- Holds the inner end of a drone's arm tube between two frame plates, without play, and sets its angle of roll.
- Datum: the tube's axis, and a line across it 92 mm from the frame's centre.
- Plates: 17 mm above and below the axis, 1 mm thick, with 3.4 mm holes on the line, 18 mm to each side. The bottom plate has a slot 8.2 mm along the arm by 20.2 mm across. The top plate offers 46 mm of width.
- Tube: 26 mm outside, 0.6 mm wall, aluminium. It is pushed in from outside and must stop 89.5 mm from the frame's centre. Its underside has an open slot, 3.1 x 8 mm.
- Three 2.4 mm motor leads leave through the tube's end.
- Load on the tube's end: up to 175 N down at full thrust, and up to about 510 N up in a hard landing.
- On two of the six arms, a landing leg's bracket is held by the two screws that come up through the bottom plate. In a hard landing it pulls them down with about 625 N in all.
- It must release for service. 900 a year.

The tube must slide in, stop, find its angle and then be gripped, all within 34 mm of height. An 8 mm thick block of milled 6061 does it.

- The block is 42 x 34 mm. A 20 mm tongue, 0.8 mm high, drops into the bottom plate's slot; small reliefs at its roots let the block sit flat.
- The bore is 26.1 mm and ends on a 1.5 mm lip. The lip stops the tube, and its 23 mm opening keeps the leads off the tube's thin edge.
- A 3 mm dowel, pressed in from below, enters the tube's slot and sets the roll.
- One side is slit by 3 mm. An M3 screw from the top plate crosses the slit and narrows it until the bore grips.
- The opposite side is waisted to 2.45 mm beside the bore, so it bends as a hinge; at full width it would be nearly 8 mm thick.
- The other three plate screws have 7 mm of thread or more. Where a leg hangs on the lower two, each takes about 310 N, far less than that thread holds.

CAD program (CadQuery, mm):

```python
"""Arm clamp. Takes the tube's inner end: a lip stops it, a dowel clocks it, and a screw from the top plate draws the slit shut."""

import cadquery as cq

M3 = 3
M3_CLEAR = 3.4
LEAD_IN = 0.5
CLAMP_PLAY = 0.1  # of a tube in a slit bore, before the screw draws it shut
PLATE_GAP = 34
ARM_D = 26
ROOT_SCREW_Y = 18
ROOT_W, ROOT_L, ROOT_CORNER_R = 42, 8, 1  # the block, between the plates
TONGUE_W = 20
TONGUE_H = 0.8
TONGUE_RELIEF_R = 1.6
WAIST_H, WAIST_Y, WAIST_R = 20, 15.5, 3.5
LIP_T, LIP_BORE, CLAMP_ENTRY, CLAMP_SLIT = 1.5, 23, 1, 3  # the lip stops the tube and keeps the leads off its edge
KEY_HOLE = 2.98


def root_block():
    """A block between the plates, with its tongue and with a waist in one side."""
    side, top = ROOT_W / 2, PLATE_GAP / 2
    tongue = TONGUE_W / 2
    relief = tongue + TONGUE_RELIEF_R
    relief_end = tongue + 2 * TONGUE_RELIEF_R
    block = (
        cq.Workplane("YZ")
        .moveTo(-side, -top)
        .lineTo(-relief_end, -top)
        .threePointArc((-relief, -top + TONGUE_RELIEF_R), (-tongue, -top))
        .lineTo(-tongue, -top - TONGUE_H)
        .lineTo(tongue, -top - TONGUE_H)
        .lineTo(tongue, -top)
        .threePointArc((relief, -top + TONGUE_RELIEF_R), (relief_end, -top))
        .lineTo(side, -top)
        .lineTo(side, top)
        .lineTo(-side, top)
        .close()
        .extrude(ROOT_L / 2, both=True)
        .edges("|X and (<Y or >Y)")
        .fillet(ROOT_CORNER_R)
    )
    waist = (
        cq.Workplane("XY")
        .box(2 * ROOT_L, ROOT_W, WAIST_H)
        .edges("|X")
        .fillet(WAIST_R)
        .translate((0, -WAIST_Y - ROOT_W / 2, 0))
    )
    return (
        block.cut(waist)
        .copyWorkplane(cq.Workplane("XY", origin=(0, 0, PLATE_GAP / 2)))
        .pushPoints([(0, ROOT_SCREW_Y), (0, -ROOT_SCREW_Y)])
        .hole(M3)
    )


bore_mouth = cq.selectors.RadiusNthSelector(-1)

clamp = (
    root_block()
    .copyWorkplane(cq.Workplane("YZ", origin=(ROOT_L / 2, 0, 0)))
    .pushPoints([(0, 0)])
    .cboreHole(LIP_BORE, ARM_D + CLAMP_PLAY, ROOT_L - LIP_T)
)
clamp = clamp.faces(">X").edges(bore_mouth).chamfer(CLAMP_ENTRY)
clamp = clamp.faces("<X").edges(bore_mouth).chamfer(LEAD_IN)

slit = cq.Workplane("XY").box(ROOT_L, ROOT_W / 2, CLAMP_SLIT).translate((0, ROOT_SCREW_Y, 0))
screw_clearance = cq.Workplane("XY").center(0, ROOT_SCREW_Y).circle(M3_CLEAR / 2).extrude(PLATE_GAP)
key_hole = cq.Workplane("XY").circle(KEY_HOLE / 2).extrude(-PLATE_GAP)

result = clamp.cut(slit).cut(screw_clearance).cut(key_hole)
```
